The drone's rear radar hangs under a crossbar between the rear legs. Please design the spacer between them.

From the bar's axis: the bar is a 20 mm round tube with two holes for M5 screws, 44 mm apart along it. The screw heads sit inside the tube. The radar's flat mounting face lies 36 mm from the axis, is 96 mm long and 26 mm wide, and has two M5 threads at the same 44 mm spacing. Along the bar, the face reaches 60 mm to the left of the middle between the threads and 36 mm to the right. The radar weighs 0.56 kg, with its centre 98 mm from the axis; allow 11 N on it in any direction. It must not rock on the round bar.

The place is exposed to mud, thrown granules and hosing. Quantity: 50,000 a year.

11 N at 98 mm is about 1.1 N m, so strength is no issue. What matters is a firm seat on a round tube and a straight path for the screws' clamping force.

The spacer is a box of 70 x 30 mm, open toward the bar, injection-moulded in glass-filled nylon. A solid block would sink and void. The walls run from about 2.4 mm at the open edge to 3.5 mm at the 3 mm floor, which lies on the radar.

The end walls and two 11 mm screw bosses are hollowed to the bar's 20 mm diameter, so the spacer sits on it in four places along 70 mm and can't rock. Each boss stands right between bar and radar, and the screw squeezes the boss instead of bending the floor. All walls are drafted for a mould that opens along the screws.

Water, mud and fine granules get in through the gaps of about 2 mm beside the bar. With whole walls the box would be a cup that holds them up to 30 mm deep, since the floor is closed and lies on the radar. So each long wall has a slot at mid-length, from the open edge right down to the floor, 10 mm wide at the floor and 11 mm at the edge. The same mould forms both slots without a slide.

The model, in build123d:

```python
"""Radar hanger, drawn upside down: x runs along the bar's axis, and z points from it down to the radar."""

import math
from build123d import *

ADD = Mode.ADD
CUT = Mode.SUBTRACT
BOTH = (-1, 1)


def cos(angle):
    return math.cos(math.radians(angle))


def tan(angle):
    return math.tan(math.radians(angle))


CLEAR = {3: 3.4, 4: 4.5, 5: 5.5, 6: 6.6}
BAR_D = 20
HANGER_H = 36
HANGER_SCREWS = 22


def box(w, h, r=0, at=(0, 0)):
    """The corners of a rectangle."""
    return [(at[0] + a * w / 2, at[1] + b * h / 2, r) for a, b in ((-1, -1), (1, -1), (1, 1), (-1, 1))]


def outline(corners, inset=0):
    """A sketch through corners (x, y) or (x, y, radius), drawn in by inset."""
    spots = [Vector(*c[:2]) for c in corners]
    hand = math.copysign(1, sum(a.cross(b).Z for a, b in zip(spots, spots[1:] + spots[:1])))
    runs = []
    for k, corner in enumerate(corners):
        come, go = (spots[k] - spots[k - 1]).normalized(), (spots[(k + 1) % len(spots)] - spots[k]).normalized()
        spot = spots[k] + Vector(0, 0, hand).cross(come + go) * (inset / (1 + come.dot(go)))
        if len(corner) > 2 and corner[2]:
            radius = max(corner[2] - inset * math.copysign(1, hand * come.cross(go).Z), 0.3)
            half = come.get_angle(go) / 2
            runs.append([spot - come * radius * tan(half), spot + (go - come).normalized() * radius * (1 / cos(half) - 1), spot + go * radius * tan(half)])
        else:
            runs.append([spot])
    edges = []
    for run, following in zip(runs, runs[1:] + runs[:1]):
        edges += [Edge.make_three_point_arc(*run)] if len(run) > 1 else []
        edges.append(Edge.make_line(run[-1], following[0]))
    return Face(Wire(edges))


def pad(corners, start, end, draft=0, on=Plane.XY, mode=ADD, inset=0):
    """Extrudes a sketch between two heights over a plane; draft narrows it toward the end."""
    foot = on.offset(start) * outline(corners, inset)
    if not draft:
        return extrude(foot, end - start, dir=on.z_dir, mode=mode)
    return loft([foot, on.offset(end) * outline(corners, inset + abs(end - start) * tan(draft))], ruled=True, mode=mode)


def spin(profile, at=(0, 0), on=Plane.XY, mode=ADD):
    """Revolves a profile of (radius, height) about the plane's normal through a point."""
    origin = on.from_local_coords(at[:2])
    return revolve(Plane(origin, x_dir=on.x_dir, z_dir=-on.y_dir) * outline(profile), Axis(origin, on.z_dir), mode=mode)


def post(d, start, end, at=(0, 0), draft=0, on=Plane.XY, mode=ADD):
    """A round boss or hole; draft narrows it toward the end."""
    return spin([(0, start), (d / 2, start), (d / 2 - abs(end - start) * tan(draft), end), (0, end)], at, on, mode)


with BuildPart() as hanger:
    pad(box(70, 30, 6), HANGER_H, 3, 1.5)
    pad(box(70, 30, 6), HANGER_H - 3, 0, -0.7, inset=3.6, mode=CUT)
    pad(box(10, 40), HANGER_H - 3, 0, -1, mode=CUT)  # a slot in each long wall drains the box
    for k in BOTH:
        post(11, HANGER_H, 3, (k * HANGER_SCREWS, 0), 0.6)
        post(CLEAR[5], HANGER_H, 0, (k * HANGER_SCREWS, 0), -0.5, mode=CUT)
    post(BAR_D, -50, 50, on=Plane.YZ, mode=CUT)

result = hanger.part
```
